A low warehouse robot needs a cross member that ties its rear castor mounts to the two lengthwise members; 300 are needed a year. Heights are from the top of the 8 mm floor plate on which it stands, and sideways places from the robot's middle. The lengthwise members, 6 mm thick, meet its front face at 252 to 258 mm on each side. The legs of the castor mounts, 72 mm high under their decks, meet its rear face at 155 to 163 and 327 to 335 mm. Each castor pushes up with as much as 3.4 kN. In the middle, a swinging motor 60 mm wide comes down to about 74 mm. A battery tongue, 70 mm wide, passes through at 2 to 4 mm and must be held down. Two cable clips need M4 screws 105 mm to each side, 31 mm up.

The web carries castor load into the lengthwise members and must let a motor and a battery tongue past. It is laser-cut from 6 mm S235, which welds to its neighbours and needs no tool. It is 670 mm long, to the outer legs of the castor mounts, and 72 mm high there. A saddle lowers the middle to 59 mm and leaves the motor about 15 mm.

Two windows on each side save weight. They lie between the weld lines: 27 mm of solid plate remains where each lengthwise member lands, and strips of 14 mm run above and below. Two tabs, 30 mm long and 7 mm deep, locate the web in the floor plate and stop short of its underside.

A notch of 74 × 4.5 mm in the lower edge lets the tongue in and holds it down with 0.5 mm of play. The clip holes are tapped M4 straight into the plate. The web is coated after welding.

The model, in build123d:

```python
"""Rear web. y is the height above the ground, so the top of the floor plate lies at y = 31; z runs from the web's front face to its rear face."""

from build123d import *

BASE_Z, BASE_T, PLATE_T = 23, 8, 6
FLOOR = BASE_Z + BASE_T
WEB_Y = 228
DECK_Z = 103
TAB_L = 30
CROSS_TAB = 60
WEB_WINDOWS, WEB_WINDOW_H = [(208, 64), (292, 50)], 44  # in the cross webs, before the castors: middle and length
CASTOR_X = 245
DECK_W = 180
STROKE = 60
LINK = 175
LIFT_FLOOR = FLOOR + PLATE_T
SHAFT_Z = 90
CRANK_PIN_Z = SHAFT_Z - STROKE / 2
SEAT_DROP = 20
PLATE_Z = CRANK_PIN_Z + LINK + SEAT_DROP
BATTERY_TONGUE = (70, 14)
BATTERY_SHEET = 2
STAND_TOP = 270
LOOP_XS = (-85, 122)
LOOP_Y = -264
CLIP_D = 12
SMALL_CLIP_D = 4
CLIP_LEG = 8
SIDES = (1, -1)
X, Y, Z = Vector(1, 0, 0), Vector(0, 1, 0), Vector(0, 0, 1)


def at(origin, z=Z, x=None):
    return Plane(origin, x_dir=x, z_dir=z).location


def holes(d, places, depth=None):
    with Locations(*places):
        Hole(d / 2, depth)


REAR_WEB = at((0, WEB_Y, 0), Y, -X)
CLIPS = {  # what each cable clip stands on, its place, with +x toward its screw, and its size
    "left wheel": ("Lift base", at((93, -146, LIFT_FLOOR), Z, -X), CLIP_D), "right wheel": ("Lift base", at((-93, -146, LIFT_FLOOR), Z, X), CLIP_D),
    "lift rear": ("Lift base", at((-62, 110, LIFT_FLOOR), Z, -X), CLIP_D), "lift front": ("Lift base", at((-62, -110, LIFT_FLOOR), Z, -X), CLIP_D),
    "turntable": ("Lift plate", at((LOOP_XS[0], LOOP_Y, PLATE_Z), -Z, Y), CLIP_D), "stand": ("Cable stand", at((LOOP_XS[1], LOOP_Y, STAND_TOP), Z, Y), CLIP_D),
    "web left": ("Rear web", at((105, WEB_Y, 76), -Y, -Z), CLIP_D), "web right": ("Rear web", at((-105, WEB_Y, 76), -Y, -Z), CLIP_D),
    "left brake": ("Lift base", at((143, 52, LIFT_FLOOR), Z, X), SMALL_CLIP_D), "right brake": ("Lift base", at((-143, 52, LIFT_FLOOR), Z, -X), SMALL_CLIP_D)}
CLIP_SCREWS = [place * Pos(d / 2 + CLIP_LEG, 0, 0) for _, place, d in CLIPS.values()]


def clip_holes(piece, place=Location()):
    return [tuple((place.inverse() * screw).position)[:2] for screw, (on, *_) in zip(CLIP_SCREWS, CLIPS.values()) if on == piece]


def tabs(places, z, t):
    """Tabs under an edge at height z; they stop 1 short of the underside of a plate of thickness t."""
    with Locations(*[(u, z) for u in places]):
        Rectangle(TAB_L, t - 1, align=(Align.CENTER, Align.MAX))


def cross_web(saddle):
    """Full height before the castor mounts; the motor swings over the saddle."""
    end = CASTOR_X + DECK_W / 2
    half = [(end, FLOOR), (end, DECK_Z), (112, DECK_Z), (82, saddle)]
    with BuildPart() as web:
        with BuildSketch() as sketch:
            Polygon(*half, *[(-x, z) for x, z in half[::-1]], align=None)
            fillet(sketch.vertices().filter_by(lambda v: abs(v.X) < end), 12)
            tabs((-CROSS_TAB, CROSS_TAB), FLOOR, BASE_T)
            for x, length in WEB_WINDOWS:
                with Locations(*[(s * x, (FLOOR + DECK_Z) / 2) for s in SIDES]):
                    SlotOverall(length, WEB_WINDOW_H, mode=Mode.SUBTRACT)
        extrude(amount=PLATE_T)
    return web.part


with BuildPart() as web:
    add(cross_web(90))
    holes(4, clip_holes("Rear web", REAR_WEB))
    with Locations((0, FLOOR, 0)):
        Box(BATTERY_TONGUE[0] + 4, 2 * (2 * BATTERY_SHEET + 0.5), 3 * PLATE_T, mode=Mode.SUBTRACT)  # holds the battery's tongue down

result = web.part
```
